Behind a travelling welding robot stands a post that carries the wire spool and, at its top, a swivelling jib that holds up the welding hose. Please design the post; heights are from the top of its foot plate.

The jib turns in a plastic bush with a 40.08 mm spigot, 100 mm long, that is pressed into the post, and a 48 mm collar. The jib's pin has 0.2 mm of play in the bush's 28 mm bore. The collar sits at 1,900 mm. A spool bracket of 8 mm plate is welded to the side between 259 and 461 mm. Four gussets, 165 mm high, brace the bottom.

The jib bends the top with 43 N m in any direction, and the full spool adds 20 N m. With the carriage's hardest acceleration, 9 m/s², the total at the foot is about 280 N m, a post of some 8 kg included. Indoors, with dust and spatter. Annual quantity 300.

Stock tube answers nearly everything here: it bends equally well in all directions, takes the bush in its top and needs little work beyond sawing and one bored seat. S235 welds to the foot, the gussets and the bracket without special care.

The bush asks for a 40 mm bore. With 4 mm of wall round it the outside is 48 mm, flush with the bush's collar. The tube itself has a 5 mm wall, so that its 38 mm bore leaves metal for the bush's seat. This makes the post 2 kg heavier than the load allows for, which adds 2 × 9 × 0.95 = 17 N m at the foot. The section modulus is about 6,600 mm³, so 297 N m gives 45 MPa there, a fifth of the yield strength.

Stiffness matters more to the eye. The jib's 43 N m over 1,900 mm leans the top by 43,000 × 1,900² / (2 × 206,000 × 158,000) = 2.4 mm, which does no harm to a hanging hose.

The tube is cut square to 1,900 mm, and its top gets a bored seat for the bush. Sawing alone is not enough: even precision tube holds its bore only to about ±0.2 mm, so in a plain 40 mm bore the 40.08 mm spigot may sit 0.12 mm loose or 0.28 mm tight. At the tight end the bush's own bore closes by some 0.3 mm, more than the pin's play, and the jib sticks. The seat is 40 H8 and 102 mm deep, which gives the spigot a press of 0.04 to 0.08 mm. The bush's own bore then closes by 0.09 mm at most, and the pin keeps 0.11 mm of its play. The seat is bored before welding, true to the tube's outside; even a 38.2 mm bore leaves 0.9 mm a side to cut. It is masked from the paint.

The post weighs 10 kg and is painted with its weldment.

The part in FreeCAD (millimetres):

```python
"""Mast."""

import FreeCAD as App
import Part
from FreeCAD import Vector

MAST_D = 48
MAST_WALL = 4  # round the bush; the tube's own wall is 5
MAST_LENGTH = 1900
MAST_BORE, BUSH_SEAT_DEPTH = 38, 102  # the seat is 40 H8, bored true to the tube's outside and masked from the paint

tube = Part.makeCylinder(MAST_D / 2, MAST_LENGTH)
bore = Part.makeCylinder(MAST_BORE / 2, MAST_LENGTH)
seat = Part.makeCylinder(MAST_D / 2 - MAST_WALL, BUSH_SEAT_DEPTH, Vector(0, 0, MAST_LENGTH - BUSH_SEAT_DEPTH))

result = tube.cut(bore).cut(seat)
Part.show(result)
```
